On top of a robot's upper arm sits the gripper's air valve, with a shield and a stay for its hose, and this part carries all three. Measure x forward from the elbow axis and y from the arm's middle. The arm offers four pads with M8 threads at x = 56 and 180, y = ±28. The valve, 70 x 30 x 22 mm, is held by two M5 screws at x = 107 and 157, y = −14. An upright 3 mm steel shield stands along y = 80, from x = −22 to 172. A 25 mm square steel tube, 675 mm long, starts at x = 190, y = 52 and points forward, turned 7° toward the arm's middle. Tube and hose weigh about 1.5 kg and feel up to 2 g. Oil mist and heat surround it. 300 a year.

Shield and stay are steel and best welded on, so the carrier is steel too: a flat plate cut by laser, drilled and tapped, then painted after welding.

It measures 206 x 124 mm, from x = 44 to 250 and y = −44 to 80. The shield is welded along 128 mm of the edge at y = 80. The front end gives the stay 60 mm to be welded along. Four 9 mm holes meet the arm's pads.

The thickness is 8 mm because the valve's M5 screws thread straight into the plate, 1.6 diameters deep, with no nuts to reach underneath. Strength is ample: 30 N some 0.35 m beyond the front screws is 10 Nm, and over the 106 x 8 mm left beside their holes that is 9 MPa.

The model, in CadQuery:

```python
"""Valve plate."""

import cadquery as cq


def corners_of(x, y, about=(0, 0)):
    return [(about[0] + i * x, about[1] + j * y) for i, j in ((1, 1), (-1, 1), (-1, -1), (1, -1))]


CLEARANCE = {3: 3.4, 4: 4.5, 5: 5.5, 6: 6.6, 8: 9, 10: 11, 12: 13.5, 16: 17.5, 20: 22}
PAD_SCREWS = corners_of(62, 28, (118, 0))
VALVE_PLATE, VALVE_AT = [(250, -44), (250, 80), (44, 80), (44, -44)], (132, -14)
DECK, VALVE_SCREWS = 8, [(VALVE_AT[0] + s * 25, VALVE_AT[1]) for s in (1, -1)]

result = (
    cq.Workplane("XY")
    .polyline(VALVE_PLATE)
    .close()
    .extrude(DECK)
    .edges("|Z and <Y")
    .fillet(4)
    .faces(">Z")
    .workplane(origin=(0, 0, 0))
    .pushPoints(PAD_SCREWS)
    .hole(CLEARANCE[8])
    .faces(">Z")
    .workplane(origin=(0, 0, 0))
    .pushPoints(VALVE_SCREWS)
    .hole(5)
)
```
